- In a robot's base, a loose loop of cables about 27 mm thick slides over a painted iron floor as the robot turns by ±170°. This part protects the cables from wear.
- Datum: the turning axis. Angles run from the rear, where the cables leave for the connector box.
- The floor is flat between radii of 85 and 171 mm.
- Three M5 threads lie at a radius of 96 mm, at 45°, 165° and 285°.
- The cables run at a radius of about 140 mm.
- Two clip bosses, each 20 mm across, must stay free: one at radius 117 mm and 310°, one at 152 mm and 8°.
- 0 to 45 °C, some grease. 300 a year.

The cables need a smooth, slippery floor that wears in their place. Acetal slides well, also with grease on it, and comes as sheet, so 2 mm sheet is laser-cut and laid flat.

The ring runs from 87 to 170 mm radius, which keeps it off the rounded corners of the casting. It covers 263°, from 35° round to 298°. The gap at the rear leaves room for both clip bosses and for the cables on their way to the box.

The three screws sit near the inner edge. Their heads reach out to a radius of about 100 mm, while the inner side of the cable loop runs at about 127 mm, so the cables do not rub on them. The holes are 6.5 mm for M5 screws: acetal grows by about half a millimetre between two screws over 30 °C, and the play lets it do so without buckling.

The model, in CadQuery:

```python
"""Loop liner."""

import math
import cadquery as cq


def polar(r, angle):
    return r * math.cos(math.radians(angle)), r * math.sin(math.radians(angle))


LINER_R, LINER_ANGLES, LINER_SCREWS = (87, 170), (35, 298), [polar(96, angle) for angle in (45, 165, 285)]  # the cable loop glides on it
SHEET = 2

start, end = LINER_ANGLES
liner = (
    cq.Workplane("XY")
    .circle(LINER_R[1])
    .circle(LINER_R[0])
    .extrude(SHEET)
    .polyline([(0, 0), *[polar(2 * LINER_R[1], angle) for angle in (end, 0, start)]])
    .close()
    .cutBlind(SHEET)
    .pushPoints(LINER_SCREWS)
    .circle(3.25)
    .cutBlind(SHEET)
)

result = liner
```
